At the bottom of a bowl of about 100 table tennis balls (40.0 to 40.6 mm, 2.7 g each), this part sorts out three balls a turn and sweeps them over a flat deck to a drop hole 43.7 mm from its axis. Heights count from the base's underside: the deck is at 106, two balls stacked in the hole reach up to 130.7 and must pass below, and the bowl's inside radius is 76 mm at 133 and grows upward. The vertical shaft is 8 mm across and ends at 157, with an M3 thread in its end, a flat 3 mm from the axis over its last 18 mm, and a 3 × 20 mm cross pin at 143. The flat faces along the pin. Lower on the same shaft a wheel with three pockets takes the balls, and to be in step with it the rotor's bays must stand 69, 189 and 309° anticlockwise from the flat, seen from above. It turns anticlockwise at 23 rpm with at most 1.2 N m, and now and then a ball is caught between it and the hole's edge. Yearly need: 20,000.

A ball can be caught, so the arms must yield without folding under the heap. TPU of 60 Shore D does that, moulded as a shell with 1.9 mm walls and thin ribs inside.

The underside is at 133, 2.3 mm over two stacked balls. The body is 16 mm high, so it meets a ball on the deck above its middle.

Three swept arms reach 68 mm, 8 mm short of the bowl. Their hooks lead, and each arm's back runs on into the next bay. A bay has a radius of 20.9 mm and its centre 43 mm out, in line with the hole. A ball in it leaves only about 12 mm to the bowl's wall, so a second one can't get in beside it.

The cross pin drives through a slot that opens downward. The flat sets the angle, and a screw through the top holds the rotor down. Six fins stiffen the hub.

CAD program (CadQuery, mm):

```python
"""Rotor, about the shaft's axis; z = 0 is its underside, 133 above the base's. Its hooks lead, and carry balls to the deck's opening. It is of 60 Shore D: an arm gives way to a ball that is caught, but not to the heap."""

import math
import cadquery as cq

DRAFT = 1
RIB_DRAFT = 0.6
SHAFT_D = 8
SHAFT_FLAT = 3
SHAFT_FLAT_L = 18
SHAFT_Z = 75
SHAFT_L = 82
DRIVE_PIN_Z = 68
DRIVE_PIN_D = 3
DRIVE_PIN_L = 20
ROTOR_Z, ROTOR_H, ROTOR_WALL, ROTOR_RIB = 133, 16, 1.9, 9.5  # two balls, one on the other, pass under it
ARMS, ARM_AT, ARM_R, TIP_R = (60, 180, 300), 29, 39, 2.6
BAY_AT, BAY_ANGLE = 43, 9  # a ball in a bay stands so far out that it can't wedge a second one against the bowl
BAY_R = math.sqrt(ARM_AT**2 + BAY_AT**2 - 2 * ARM_AT * BAY_AT * math.cos(math.radians(120 - BAY_ANGLE))) - ARM_R


def polar(r, angle, centre=(0, 0)):
    return (centre[0] + r * math.cos(math.radians(angle)), centre[1] + r * math.sin(math.radians(angle)))


def toward(a, b, r):
    """The point at a distance r from a, on the way to b."""
    k = r / math.dist(a, b)
    return (a[0] + (b[0] - a[0]) * k, a[1] + (b[1] - a[1]) * k)


def level(z):
    return cq.Workplane("XY", origin=(0, 0, z))


def seat(top, depth, d, flat):
    """A blind seat for a flatted shaft, from its floor down: the first 2.8 mm are straight, the rest has draft.
    The flat faces +x, so far from the axis."""
    grip = top - 2.8
    end = top - depth
    spread = (grip - end) * math.tan(math.radians(RIB_DRAFT))
    bore = (
        cq.Workplane("XZ")
        .polyline([(0, top), (d / 2, top), (d / 2, grip), (d / 2 + spread, end), (0, end)])
        .close()
        .revolve(360, (0, 0), (0, 1))
    )
    section = (
        cq.Workplane("XZ")
        .polyline([(-d, top), (flat, top), (flat, grip), (flat + spread, end), (-d, end)])
        .close()
        .extrude(d, both=True)
    )
    return bore.intersect(section)


def rotor_outline(inset, z):
    """Three swept arms: each back is an arc that runs into the bay of the arm behind."""
    back, hollow = ARM_R - TIP_R, BAY_R + TIP_R

    def tip_centre(arm, bay):
        gap = math.dist(arm, bay)
        swing = math.degrees(math.acos((gap**2 + back**2 - hollow**2) / (2 * gap * back)))
        return polar(back, math.degrees(math.atan2(bay[1] - arm[1], bay[0] - arm[0])) - swing, arm)

    def root(turn):
        return toward(polar(ARM_AT, turn), polar(BAY_AT, turn - 120 + BAY_ANGLE), ARM_R - inset)

    outline = level(z).moveTo(*root(ARMS[0]))
    for turn in ARMS:
        arm, bay = polar(ARM_AT, turn), polar(BAY_AT, turn + BAY_ANGLE)
        tip = tip_centre(arm, bay)
        a, b = toward(arm, tip, ARM_R - inset), toward(bay, tip, BAY_R + inset)
        middle = ((a[0] + b[0]) / 2, (a[1] + b[1]) / 2)
        outline = (
            outline.threePointArc(polar(ARM_R - inset, turn - 50, arm), a)
            .threePointArc(toward(tip, middle, TIP_R - inset), b)
            .threePointArc(polar(BAY_R + inset, turn - 90, bay), root(turn + 120))
        )
    return outline.close().val()


def rotor_body(inset):
    height = ROTOR_H - inset
    lean = height * math.tan(math.radians(DRAFT))
    return cq.Workplane(obj=cq.Solid.makeLoft([rotor_outline(inset, 0), rotor_outline(inset + lean, height)], True))


hub_top = SHAFT_Z + SHAFT_L - ROTOR_Z + 2
hub_depth = hub_top - 1 - SHAFT_FLAT_L - ROTOR_H

ribs = cq.Workplane("XY")
for turn in ARMS:
    arm, bay = polar(ARM_AT, turn), polar(BAY_AT, turn + BAY_ANGLE)
    zigzag = [
        polar(BAY_R, turn - 125, bay),
        (0, 0),
        polar(ARM_R, turn - 115, arm),
        polar(BAY_R, turn - 125, bay),
        polar(ARM_R, turn - 80, arm),
        polar(BAY_R, turn - 85, bay),
        polar(ARM_R, turn - 35, arm),
    ]
    for a, b in zip(zigzag, zigzag[1:]):
        plane = cq.Plane(
            origin=((a[0] + b[0]) / 2, (a[1] + b[1]) / 2, ROTOR_H),
            xDir=(b[0] - a[0], b[1] - a[1], 0),
            normal=(0, 0, 1),
        )
        ribs = ribs.union(cq.Workplane(plane).rect(math.dist(a, b), 1.4).extrude(-ROTOR_RIB, taper=RIB_DRAFT))
ribs = ribs.intersect(rotor_body(ROTOR_WALL / 2))

fins = (
    level(ROTOR_H)
    .polarArray(10, 0, 360, 6)
    .rect(12, 1.5)
    .extrude(hub_top - 0.5 - ROTOR_H, taper=RIB_DRAFT)
    .intersect(level(ROTOR_H - 4).sphere(15))
)

# the drive pin's pocket, open below, where it is widest
pocket_top = SHAFT_Z + DRIVE_PIN_Z - ROTOR_Z + DRIVE_PIN_D
pocket_spread = 2 * ROTOR_H * math.tan(math.radians(RIB_DRAFT))
pocket = (
    level(pocket_top - ROTOR_H)
    .rect(DRIVE_PIN_L + 0.6 + pocket_spread, DRIVE_PIN_D + pocket_spread)
    .extrude(ROTOR_H, taper=RIB_DRAFT)
)

result = (
    rotor_body(0)
    .cut(rotor_body(ROTOR_WALL))
    .union(ribs)
    .union(level(ROTOR_H - 1).circle(12.6 / 2).extrude(hub_top - ROTOR_H + 1, taper=RIB_DRAFT))
    .union(level(ROTOR_H - 1).circle(12.4 / 2).extrude(hub_depth, taper=RIB_DRAFT))
    .union(level(ROTOR_H - 1).slot2D(DRIVE_PIN_L + 5, DRIVE_PIN_D + 4).extrude(hub_depth, taper=RIB_DRAFT))
    .union(fins)
    .cut(seat(hub_top - 2, SHAFT_FLAT_L, SHAFT_D + 0.12, SHAFT_FLAT + 0.06))
    .cut(pocket)
    .cut(level(hub_top).circle(3.3 / 2).extrude(-2))
)
```
